We need the lower half of a slide-out battery case for a toy; 100,000 a year. Origin mid-body; y toward the nose, z up, mm.

- Bay: open at the tail, y -21.9; 25.0 wide at its floor, z -18.2, and 25.3 at the top, z -9.05. Its floor meets the side walls in a radius of 1.5. A rail fills its lower left corner to x -11.25, z -16.95, over the first 4 mm.
- Cell: 20 x 32.5 x 6.5, rear end y -21.5. It may swell by a tenth of its thickness.
- Socket: 6.4 wide, 3.8 deep, 4 high, centred at z -12.8. Its 4.4-wide nose must reach y 16.2.
- Lid: a 1 mm plate, top z -9.15. Its four legs, 3 wide at y -13 and 6.5, have barbs out to x ±11.9 that hook at z -14.6. Its thumb latch, 8.2 wide, reaches y -25.5, where it is pressed down 1.3 mm to open.

Children pull it out by hand and drop it. A knock on the tail mustn't work the latch.

A dropped case should bend, not crack, so the tray is moulded in polypropylene with 0.8 mm walls.

It is 24.8 mm wide at the top and narrows slightly downward, which leaves about 0.2 mm each side in the bay. Its front edges are rounded to find the mouth. A 1.3 mm rebate along the lower left edge clears the rail; upside down, the case meets it.

The floor's inner face is at z -17.3 and the lid's underside at z -10.15, so the 6.5 mm cell has 0.65 mm to swell. Three pairs of ribs centre it with 0.25 mm each side and carry the lid. Two more ribs stand behind the socket and take the push of plugging in. Slots in the side walls catch the lid's barbs.

The tail end is a leaning plate 27 mm wide. Two cheeks on it, 8.8 mm apart, flank the latch and reach up to 0.8 mm past it, so a knock lands on them. A groove below gives a fingernail its hold.

The part in build123d (millimetres):

```python
"""Battery tray."""

import functools
import math
from build123d import *

WALL, DRAFT, PLAY = 1.0, 1.5, 0.05
SHUT_OFF = 3
BODY_L = 46.6
BODY_Y = -0.5
SKIRT_Z = -9
TAIL_Y = BODY_Y - BODY_L / 2
FRAME_TOP = SKIRT_Z - PLAY
BELLY_Z = -19.3
BELLY_T = 1.1
FRAME_Y = (-21.9, 21.7)
PACK_W, PACK_Y, PACK_Z, PACK_WALL, PACK_EDGE = 24.8, (FRAME_Y[0] - 0.1, 16.2), (BELLY_Z + BELLY_T + 0.1, FRAME_TOP - 0.1), 0.8, 1.7
END_W, END_Y, END_PANEL, END_PANEL_Y, END_EDGE = 27, (-23.1, -24.8), (16.6, 19.6), (TAIL_Y, -25.3), 2.4  # the end plate leans: y at its top and at its foot
LATCH_W, LATCH_CHEEK, LATCH_Y, LATCH_Z, LATCH_BAR = 10.8, 1, -26.3, (-15.9, -8.6), (-12.9, -12)
LATCH_SLOT = (2.2, 0.8, -14.3)
THUMB_Y = (-25.5, -24.6)
NAIL_W, NAIL_Y, NAIL_DEPTH = 9, (-23.9, -22.9), 0.7
KEY = 1.3
LID_LEG_YS = (-13, 6.5)
LID_LEG_W = 3
LID_LEG_Z = (-15.8, -14.6)
CELL_SIZE = (20, 32.5, 6.5)
CELL_Y = -21.5
JACK_SIZE = (6.4, 3.8, 4)
JACK_Z = -12.8


def lean(height, angle=DRAFT):
    return height * math.tan(math.radians(angle))


def bar(x0, x1, y0, y1, z0, z1, mode=Mode.ADD):
    """A box between its faces, in the open part."""
    with Locations(((x0 + x1) / 2, (y0 + y1) / 2, (z0 + z1) / 2)):
        Box(abs(x1 - x0), abs(y1 - y0), abs(z1 - z0), mode=mode)


def wedge(x0, x1, y0, y1, z0, z1, angle=DRAFT):
    """A drafted box: x0 to x1 and y0 to y1 at z0, narrowing toward z1."""
    less = 2 * lean(abs(z1 - z0), angle)
    with BuildPart() as box:
        for z, shrink in ((z0, 0), (z1, less)):
            with BuildSketch(Plane.XY.offset(z)), Locations(((x0 + x1) / 2, (y0 + y1) / 2)):
                Rectangle(abs(x1 - x0) - shrink, abs(y1 - y0) - shrink)
        loft(ruled=True)
    return box.part


PACK_FLOOR, LID_Z = PACK_Z[0] + PACK_WALL, PACK_Z[1] - WALL  # a tenth of its thickness is left over the cell, for its tolerance and swelling
PACK_ROOM = (PACK_W / 2 - PACK_WALL, END_Y[0] + PACK_WALL + 0.1, PACK_Y[1] - PACK_WALL)  # half width, rear, front


def tray_room():
    """The tray's hollow, and its notches for the socket and the latch."""
    half, rear, front = PACK_ROOM
    sill = JACK_Z - JACK_SIZE[2] / 2
    neck = JACK_SIZE[0] / 2 - WALL + PLAY + lean(PACK_Z[1] - sill, SHUT_OFF)
    with BuildPart() as hollow:
        add(wedge(-half, half, rear, front, PACK_Z[1], PACK_FLOOR, 0.6))
        fillet(hollow.faces().sort_by(Axis.Z)[0].edges().filter_by(Axis.Y), PACK_EDGE - PACK_WALL)
        bar(-PACK_W, KEY + PACK_WALL - PACK_W / 2, rear, front, PACK_FLOOR, PACK_FLOOR + KEY, Mode.SUBTRACT)
        add(wedge(1 - END_PANEL[0] / 2, END_PANEL[0] / 2 - 1, END_PANEL_Y[0] + PACK_WALL, rear + 0.5, PACK_Z[1], PACK_FLOOR + NAIL_DEPTH, 0.6))
    return [hollow.part,
            wedge(-neck, neck, front - 0.5, PACK_Y[1] + 0.5, PACK_Z[1], sill, SHUT_OFF),
            wedge(LATCH_CHEEK - LATCH_W / 2, LATCH_W / 2 - LATCH_CHEEK, LATCH_Y, rear, PACK_Z[1], LID_Z - 1.4, 0.6)]


def leg_windows():
    """Slots for the lid's barbs."""
    half = LID_LEG_W / 2 + 0.25
    return [wedge(side * (PACK_W / 2 - KEY - 0.05), side * PACK_W, y - half, y + half, PACK_Z[0] - 1, LID_LEG_Z[1] + PLAY, 0.6) for side in (-1, 1) for y in LID_LEG_YS]


def nail_groove():
    """Under the pack's end: a nail in it and the thumb on the latch draw the pack out.."""
    return wedge(-NAIL_W / 2, NAIL_W / 2, *NAIL_Y, PACK_Z[0] - 0.1, PACK_Z[0] + NAIL_DEPTH)


def end_plate(ys, widths, corner):
    """A leaning slab of the pack's end: ys and widths at its top and at its foot."""
    with BuildPart() as plate:
        with BuildSketch(Plane.YZ) as side:
            Polygon((ys[1], PACK_Z[0]), (PACK_Y[0] - 0.1, PACK_Z[0]), (PACK_Y[0], PACK_Z[1]), (ys[0], PACK_Z[1]), align=None)
            fillet(side.vertices().sort_by(Axis.X)[0], END_EDGE * 0.7)
        extrude(amount=END_W, both=True)
        with BuildSketch(Plane.XZ) as outline:
            Polygon((-widths[1] / 2, PACK_Z[0]), (widths[1] / 2, PACK_Z[0]), (widths[0] / 2, PACK_Z[1]), (-widths[0] / 2, PACK_Z[1]), align=None)
            if corner:
                fillet(outline.vertices().group_by(Axis.Y)[0], corner)
        extrude(amount=-LATCH_Y, mode=Mode.INTERSECT)
    return plate.part


@functools.cache
def make_battery_tray():
    half, rear, front = PACK_ROOM
    root = END_PANEL_Y[0] + 0.2
    with BuildPart() as tray:
        add(wedge(-PACK_W / 2, PACK_W / 2, PACK_Y[0] - 0.5, PACK_Y[1], PACK_Z[1], PACK_Z[0], 0.6))
        fillet(tray.faces().sort_by(Axis.Z)[0].edges().filter_by(Axis.Y), PACK_EDGE)
        fillet(tray.faces().sort_by(Axis.Y)[-1].edges().sort_by(Axis.Z)[:-1], 0.7)  # leads the pack into its bay
        add(end_plate(END_Y, (END_W, END_W - 0.4), END_EDGE))
        add(end_plate(END_PANEL_Y, END_PANEL[::-1], 0))
        for x in (-LATCH_W / 2, LATCH_W / 2 - LATCH_CHEEK):  # cheeks that guard the latch
            with BuildSketch(Plane.YZ.offset(x)):
                Polygon((root, PACK_Z[1]), (TAIL_Y - 0.2, PACK_Z[1]), (TAIL_Y - 0.3, LATCH_Z[1]), (THUMB_Y[0], LATCH_Z[1]), (LATCH_Y, LATCH_Z[1] - 2), (LATCH_Y, LATCH_Z[0] + 0.5),
                        (LATCH_Y + 0.5, LATCH_Z[0]), (root, LATCH_Z[0]), align=None)
            extrude(amount=LATCH_CHEEK, dir=(1, 0, 0))
        bar(-LATCH_W / 2, LATCH_W / 2, LATCH_Y, root, *LATCH_BAR)  # pull bar
        bar(-LATCH_W / 2 + 2 * LATCH_CHEEK, LATCH_W / 2 - 2 * LATCH_CHEEK, LATCH_Y + 0.7, root, LATCH_Z[0], LATCH_BAR[0])
        width, high, z = LATCH_SLOT
        bar(-width / 2, width / 2, LATCH_Y, END_PANEL_Y[0] - 0.6, z - high / 2, z + high / 2, Mode.SUBTRACT)
        for room in tray_room():
            add(room, mode=Mode.SUBTRACT)
        for side in (-1, 1):  # ribs that centre the cell, carry the lid and hold the socket
            for y in (CELL_Y + 3, CELL_Y + 13, CELL_Y + 23):
                add(wedge(side * (CELL_SIZE[0] / 2 + 0.25), side * (half + 0.1), y - 0.45, y + 0.45, PACK_FLOOR - 0.1, LID_Z, 0.6))
            add(wedge(side * (END_PANEL[0] / 2), side * (END_PANEL[0] / 2 + 0.9), rear - 0.2, CELL_Y - 0.2, PACK_FLOOR, LID_Z, 0.6))
            add(wedge(side * (JACK_SIZE[0] / 2 + 3), side * (JACK_SIZE[0] / 2 + 3.9), CELL_Y + CELL_SIZE[1] + 0.3, front + 0.2, PACK_FLOOR, LID_Z, 0.6))
            back = PACK_Y[1] - JACK_SIZE[1] - PLAY
            add(wedge(side * (JACK_SIZE[0] / 2 - WALL), side * (JACK_SIZE[0] / 2 + 3.4), back - 0.9, back, PACK_FLOOR, JACK_Z + 1, 0.6))
        bar(-PACK_W, KEY - PACK_W / 2, *PACK_Y, PACK_Z[0], PACK_Z[0] + KEY, Mode.SUBTRACT)
        add([*leg_windows(), nail_groove()], mode=Mode.SUBTRACT)
    return tray.part


result = make_battery_tray()
```
